- Covers the far flank of a driverless stacker. Mechanics take it off for service.
- Datum: the lower of two M6 fixing points in the steel side plate. The upper one is 650 mm above it. Distances ahead run toward the nose.
- At both points a spacer holds the cover's inside 16 mm off the plate. Its collar is 8.8 mm in diameter and 3 mm long.
- Two magnets, 20 mm across and 16 mm long, meet the plate 305 mm ahead, at heights of 55 and 685 mm.
- Neighbours' edges: a steel strip 34 mm behind; the iron skirt from 467 mm ahead at −65 mm to 545 mm ahead at 195 mm; the battery lid, which passes 332 mm ahead at 766 mm and falls 13° to the rear.
- The truck's width leaves 19 mm outside the plate.
- Trolleys brush past. 150 a year.

This is a large, shallow cover needed 150 times a year. Vacuum forming suits that, since it needs only one raised tool, and ABS takes knocks without denting.

The panel is a pan 18 mm deep with a 3 mm wall, which fits the 19 mm available and leaves 1 mm to the steel. Its sides have 3° of draft so that it leaves the tool, and its outer edge is rounded to 11 mm, so the sheet does not thin at a sharp corner.

The outline follows the strip, the skirt and the sloping lid with narrow gaps. Two holes, 9 mm wide, fit over the spacers' collars. The collars take the screws' force, so the plastic is not crushed. But ABS grows more than steel: over 20 °C the holes' spacing shifts against the plate's by 650 × 20 × (90 − 12) × 10⁻⁶ = 1.0 mm, and on collars that the screws clamp to the plate, two round holes would give only 0.2 mm of play. So the lower hole is an upright slot, 11 mm long, in which its collar has 1.1 mm each way; the upper one stays round, so that the panel grows away from the lid.

Three notches, 6 mm deep, in the rear edge give fingers a hold to pull the panel and its magnets off the plate. Notches alone would give none: the wall would follow each one down to 1 mm from the steel, and its draft would let fingers slip off. So the wall is trimmed away at each notch, 40 mm wide and 13 mm up from the rim, which leaves 14 mm to the plate for fingertips to reach behind the face. A vertical groove 3.5 mm deep runs down the face.

CAD program (CadQuery, mm):

```python
"""Far panel, drawn as its mirror image, the near panel, and mirrored at the end.

In the result x runs to the rear, y down and z outward. The datum, the lower fixing point, is at x = -130, y = -95; z = 0 is the rim, 1 mm off the plate.
"""

import math
import cadquery as cq

BODY_HALF = 400
PANEL_Y, PANEL_WALL, PANEL_EDGE, FORM_DRAFT = 382, 3, 11, 3
PANEL_BACK, NOTCH_Z, NOTCH_HALF, NOTCH_DEPTH = -98, (215, 425, 635), 14, 6  # three finger notches in the panel's back edge
PANEL_NOTCHES = [(PANEL_BACK - NOTCH_DEPTH * (abs(k) == 1), z + k * NOTCH_HALF, 16) for z in NOTCH_Z for k in (-2, -1, 1, 2)]
PANEL_OUTLINE = [(PANEL_BACK, 60, 16), *PANEL_NOTCHES, (PANEL_BACK, 777, 16), (-612, 896, 115), (-634, 322, 45), (-672, 288, 16), (-596, 30, 16), (-380, 36, 400)]
PANEL_SCREWS, GROOVE_X, GROOVE_Z, GROOVE_R, GROOVE_DEPTH = [(-130, 95), (-130, 745)], -368, (225, 705), 22, 3.5
PANEL_COLLAR_D = 9
PANEL_SLOT = 11  # length of the lower hole, in which the panel grows and shrinks on the steel
NOTCH_TRIM = (40, 13)  # width and height of the wall that is trimmed away at each notch, for fingertips
Z = cq.Vector(0, 0, 1)


def outline(corners, inset, height=0):
    """A closed wire at a height, round the anticlockwise corners (u, v, radius), set in with the radii following."""
    points, arcs = [cq.Vector(u, v, 0) for u, v, _ in corners], []
    for k, (_, _, radius) in enumerate(corners):
        before = (points[k] - points[k - 1]).normalized()
        after = (points[(k + 1) % len(points)] - points[k]).normalized()
        turn = math.copysign(1, before.cross(after).z)
        out, out_next = before.cross(Z), after.cross(Z)
        centre = points[k] - (out + out_next) * (turn * radius / (1 + out.dot(out_next)))
        reach = turn * radius - inset
        arcs.append([centre + n * reach for n in (out, (out + out_next).normalized(), out_next)])
    wire = cq.Workplane("XY", origin=(0, 0, height)).moveTo(arcs[-1][2].x, arcs[-1][2].y)
    for start, middle, end in arcs:
        wire = wire.lineTo(start.x, start.y).threePointArc((middle.x, middle.y), (end.x, end.y))
    return wire.close()


def tray(corners, height, edge, wall, below=0):
    """A drafted pan that stands on z = -below with a round top edge, set in by wall."""
    draft = math.radians(FORM_DRAFT)
    return (
        outline(corners, wall / math.cos(draft) - below * math.tan(draft), -below)
        .extrude(height - wall + below, taper=FORM_DRAFT)
        .faces(">Z")
        .edges()
        .fillet(edge - wall)
    )


def side_panel_body(wall, below=0):
    depth = BODY_HALF - PANEL_Y
    r, (z0, z1) = GROOVE_R + wall, GROOVE_Z
    diagonal = r * math.sqrt(0.5)
    groove = (
        cq.Workplane("XY", origin=(GROOVE_X, 0, depth + GROOVE_R - GROOVE_DEPTH))
        .moveTo(0, z0 - r)
        .threePointArc((diagonal, z0 - diagonal), (r, z0))
        .lineTo(r, z1)
        .threePointArc((diagonal, z1 + diagonal), (0, z1 + r))
        .close()
        .revolve(360, (0, 0, 0), (0, 1, 0))
    )
    return tray(PANEL_OUTLINE, depth, PANEL_EDGE, wall, below).cut(groove)


def make_near_panel():
    depth = BODY_HALF - PANEL_Y
    width, height = NOTCH_TRIM
    hole = cq.Workplane("XY").pushPoints(PANEL_SCREWS[1:]).circle(PANEL_COLLAR_D / 2).extrude(depth)
    slot = cq.Workplane("XY").pushPoints(PANEL_SCREWS[:1]).slot2D(PANEL_SLOT, PANEL_COLLAR_D, 90).extrude(depth)
    trims = (
        cq.Workplane("XY")
        .pushPoints([(PANEL_BACK - 9.5, y) for y in NOTCH_Z])
        .rect(21, width)
        .extrude(height)
    )
    return side_panel_body(0).cut(side_panel_body(PANEL_WALL, 1)).cut(hole).cut(slot).cut(trims)


result = make_near_panel().mirror("XZ")
```
